When gas pressure pushes a turbocharger's rotor toward its compressor, with up to 100 N, this collar stops it against a fixed thrust bearing. It spins at 200,000 rpm, clamped with 3 kN between a step on the shaft and a steel sleeve.

From the step, the bearing's faces lie at 2.7 and 6.7 mm; its bore is 8.2 mm. The sleeve runs on the far face, and the rotor's total end play is to be 0.06 mm. The shaft is 4.185 mm thick, and the step 5.97 mm with a 0.3 mm fillet. The collar turns in a pocket 13.5 mm wide whose floor is at 0.2 mm; below that, in a 10 mm bore, a floating bush ends 0.1 mm short of the step and needs a stop. 20,000 a year.

End play is set by one length here: the hub beyond the running face is 4.06 mm, against a 4 mm bearing. That needs parallel ground faces, so the collar is turned from 100Cr6, hardened to 60 HRC and ground.

Hardness also serves the clamped end. A 0.4 mm chamfer clears the shaft's fillet, which leaves a contact from 5 to 5.97 mm across, only 8.4 mm². At 3 kN that is about 360 MPa.

The running disc is 12.5 mm wide. Over the bearing's 8.2 mm bore it covers 70 mm² before any oil grooves, so 100 N makes 1.4 MPa. The 7 mm hub leaves a 0.6 mm gap in that bore, where oil can pass.

Behind the disc a boss, 8.8 mm wide and 0.7 mm high, reaches into the 10 mm bore as the bush's stop and holds the disc 0.5 mm off the pocket's floor.

CAD program (CadQuery, mm):

```python
"""Thrust collar."""

import cadquery as cq

FLOOR_Z = 61  # seat of the thrust bearing
BUSH_L = 6
BUSH_Z = (31.8, 52.2)
END_PLAY = 0.06
BUSH_GAP = 0.1  # from the bush's end to the collar
STEP_Z = BUSH_Z[1] + BUSH_L + BUSH_GAP
THRUST_T = 4
RUNNER_D, COLLAR_HUB_D, COLLAR_BOSS = 12.5, 7, 0.7
COLLAR_T = FLOOR_Z - STEP_Z - END_PLAY / 2
COLLAR_L = COLLAR_T + THRUST_T + END_PLAY
STEM_BORE = 4.2
SEAT_CHAMFER = 0.4
SHOULDER_D = 8.8
COLLAR = [(COLLAR_HUB_D / 2, COLLAR_L), (COLLAR_HUB_D / 2, COLLAR_T), (RUNNER_D / 2, COLLAR_T),
          (RUNNER_D / 2, COLLAR_BOSS), (SHOULDER_D / 2, COLLAR_BOSS), (SHOULDER_D / 2, 0)]

collar = (
    cq.Workplane("XZ")
    .polyline([*COLLAR, (STEM_BORE / 2, 0), (STEM_BORE / 2, COLLAR_L)])
    .close()
    .revolve(360, (0, 0, 0), (0, 1, 0))
    .faces("<Z")
    .edges(cq.selectors.RadiusNthSelector(0))
    .chamfer(SEAT_CHAMFER)
)

result = collar
```
